One of two long members that carry the guide rails of a robot floor track. Measure from mid-length and from the top face.

- Length 4,000 mm. Feet support it at 0, ±850 and ±1,700 mm.
- A rail seat 60 mm wide is welded along the middle of the top. Its M8 screws stand every 80 mm from ±40 to ±1,880 mm, and their drills and taps run out below the seat.
- A sheet cover is held to the outer side by M6 screws, 32 mm below the top, every 400 mm from ±200 to ±1,800 mm.
- Cross members are welded to the inner side, and on one of the two beams a rack seat as well.
- Worst load: 7,500 N down, anywhere between two feet. Sag there stays under 0.1 mm.
- Room: 170 mm high, 110 mm wide.
- Dry workshop; 240 a year.

Sag between the feet decides the section, and welding on all sides asks for plain steel. I use S235 hollow section, 150 x 100 x 6 mm, sawn to 4,000 mm.

With the screw holes taken out, its second moment is about 8 × 10⁶ mm⁴. At mid-span 7,500 N gives 7,500 × 850³ / (48 × 210,000 × 8 × 10⁶) = 0.06 mm. The stress is about 15 MPa, so stiffness governs, not strength.

The top wall has forty-eight 12 mm holes at 80 mm pitch. They let the drills and taps for the M8 rail screws run out freely. Ten M6 threads go straight through the 6 mm outer wall, one diameter of thread, which is enough for a sheet cover and needs no welded nuts.

The model, in CadQuery:

```python
"""Beam. The origin is at mid-length in the middle of the section, so the top face lies at z = 75; x points to the outer side, y along the beam."""

import cadquery as cq

BED_L = 4000
BED_Z = 100
BEAM_W, BEAM_H, BEAM_WALL, BEAM_R = 100, 150, 6, 12  # section
BEAM_Z = BED_Z + BEAM_H / 2
COVER_PITCH = 400
COVER_YS = [COVER_PITCH * (k - 4.5) for k in range(10)]
COVER_SCREW_Z = 218
RAIL_PITCH = 80
RAIL_YS = [RAIL_PITCH * (k - 23.5) for k in range(48)]

bore = (
    cq.Workplane()
    .box(BEAM_W - 2 * BEAM_WALL, BED_L, BEAM_H - 2 * BEAM_WALL)
    .edges("|Y")
    .fillet(BEAM_R - BEAM_WALL)
)
nut_holes = (
    cq.Workplane("YZ", origin=(BEAM_W / 2, 0, 0))
    .pushPoints([(y, COVER_SCREW_Z - BEAM_Z) for y in COVER_YS])
    .circle(6 / 2)
    .extrude(-BEAM_WALL)
)
rail_holes = (
    cq.Workplane("XY", origin=(0, 0, BEAM_H / 2))
    .pushPoints([(0, y) for y in RAIL_YS])
    .circle(12 / 2)
    .extrude(-BEAM_WALL)
)  # drill and tap of the rail screws run out into these

result = (
    cq.Workplane()
    .box(BEAM_W, BED_L, BEAM_H)
    .edges("|Y")
    .fillet(BEAM_R)
    .cut(bore)
    .cut(nut_holes)
    .cut(rail_holes)
)
```
